At the foot of each leg of a small drone, a joint holds a skid tube square to the leg. Two identical pieces, face to face, make up the joint; this is one of them.

Requirements, measured from the crossing of the tube axes:

- Skid: carbon tube, 10 mm outside, running through.
- Leg: carbon tube, 16 mm outside, square to the skid, its end 12.5 mm from the skid's axis.
- Foam sleeves on the skid begin 19 mm either side of the leg's axis.
- The skid's axis runs 9.5 mm above the ground, and the joint must not touch down.
- A hard landing puts 26 N through the joint.
- Both tubes must be held without drilling them, and be replaceable with hand tools.
- Used outdoors on grass and stubble.
- 1,200 pieces a year.

Tubes that may not be drilled have to be squeezed, so each piece holds half of both tubes and screws pull the pair together. The dividing face lies 0.25 mm short of the tubes' centre plane. The pair therefore stands 0.5 mm apart, and the screws press on the tubes before the faces meet.

It is moulded in 30% glass-filled nylon. With the parting at the dividing face, one core forms both half-round seats and no slide is needed.

Walls are 2 mm round both tubes: a 14 mm bar, 37 mm long, fits between the sleeves and clears the ground by 2.5 mm. The collar reaches 27 mm up and grips 14.5 mm of leg. Two M2.5 screws sit in ears beside the leg and one sits between the tubes. Every screw seat is a 5.1 mm hexagon, which takes a nut or a 4.5 mm screw head, so the same piece serves on either side. Two small pockets thin the web between the tubes.

CAD program (build123d, mm):

```python
"""Tee half. The origin is the crossing of the tube axes; x runs along the skid, y up the leg, and z, the height in the code, out from the tubes' centre plane."""

from build123d import *

DRAFT = 1
SCREW_HOLE = 2.7
NUT_AF = 5
NUT_H = 2
SMALL_TUBE_D = 10
LEG_D = 16
TEE_H, TEE_D, TEE_BAR_D, TEE_BAR_L, TEE_FLOOR, TEE_GAP = 27, 20, 14, 37, 12.5, 0.25
TEE_EAR_D, TEE_CORE_DEPTH, TEE_SCREWS = 9, 3.5, [(-12, 22.7, 4), (12, 22.7, 4), (0, 8.7, 5)]  # x, y, height of the seat
UP = (Align.CENTER, Align.CENTER, Align.MIN)


def outline(points, plane=Plane.XY, radius=0):
    """A polygon on a plane, with its corners rounded."""
    with BuildSketch(plane) as sketch:
        with BuildLine():
            Polyline(*points, close=True)
        make_face()
        if radius:
            fillet(sketch.vertices(), radius)
    return sketch.sketch


def slab(size, z=0, radius=0, at=(0, 0)):
    """A rectangle at height z."""
    with BuildSketch(Plane.XY.offset(z)) as sketch:
        with Locations(at):
            if radius:
                RectangleRounded(size[0], size[1], radius)
            else:
                Rectangle(size[0], size[1])
    return sketch.sketch


def leg_seat():
    """The room for the leg tube in a tee half; its floor has draft."""
    with BuildPart() as room:
        with Locations(Location((0, TEE_FLOOR - 1, 0), (-90, 0, 0))):
            Cylinder(LEG_D / 2, 2 * TEE_H, align=UP)
        extrude(slab((2 * LEG_D, 2 * TEE_H), at=(0, TEE_FLOOR - 0.15 + TEE_H)), LEG_D, taper=DRAFT, mode=Mode.INTERSECT)
    return room.part


def tee_cores():
    with BuildPart() as pins:  # two pockets thin the web between the tubes
        with Locations((-5.2, TEE_SCREWS[2][1]), (5.2, TEE_SCREWS[2][1])):
            Cone(2.1, 1.9, TEE_CORE_DEPTH, align=UP)
    return pins.part


with BuildPart() as tee:
    revolve(outline([(0, 0), (TEE_BAR_D / 2 - 0.5, 0), (TEE_D / 2, TEE_FLOOR - 2), (TEE_D / 2, TEE_H + 1), (0, TEE_H + 1)]), Axis.Y)
    Cylinder(TEE_BAR_D / 2, TEE_BAR_L + 1, rotation=(0, 90, 0))
    x, y, seat = TEE_SCREWS[1]
    with BuildSketch():  # both ears run into the collar at their full width
        with Locations((0, y)):
            SlotCenterToCenter(2 * x, TEE_EAR_D)
    extrude(amount=seat + NUT_H, taper=DRAFT)
    extrude(slab((TEE_BAR_L, 2 * TEE_H)), TEE_D, taper=DRAFT, mode=Mode.INTERSECT)
    add(leg_seat(), mode=Mode.SUBTRACT)
    Cylinder(SMALL_TUBE_D / 2, TEE_BAR_L + 1, rotation=(0, 90, 0), mode=Mode.SUBTRACT)
    for x, y, seat in TEE_SCREWS:
        with BuildSketch(Plane.XY.offset(seat)):
            with Locations((x, y)):
                RegularPolygon(NUT_AF / 2 + 0.05, 6, major_radius=False, rotation=30)
        extrude(amount=TEE_D / 2, taper=-DRAFT, mode=Mode.SUBTRACT)
        with Locations((x, y)):
            Hole(SCREW_HOLE / 2)
    add(tee_cores(), mode=Mode.SUBTRACT)
    split(bisect_by=Plane.XY.offset(TEE_GAP))  # the halves stand apart, so that the screws squeeze the tubes

result = tee.part
```
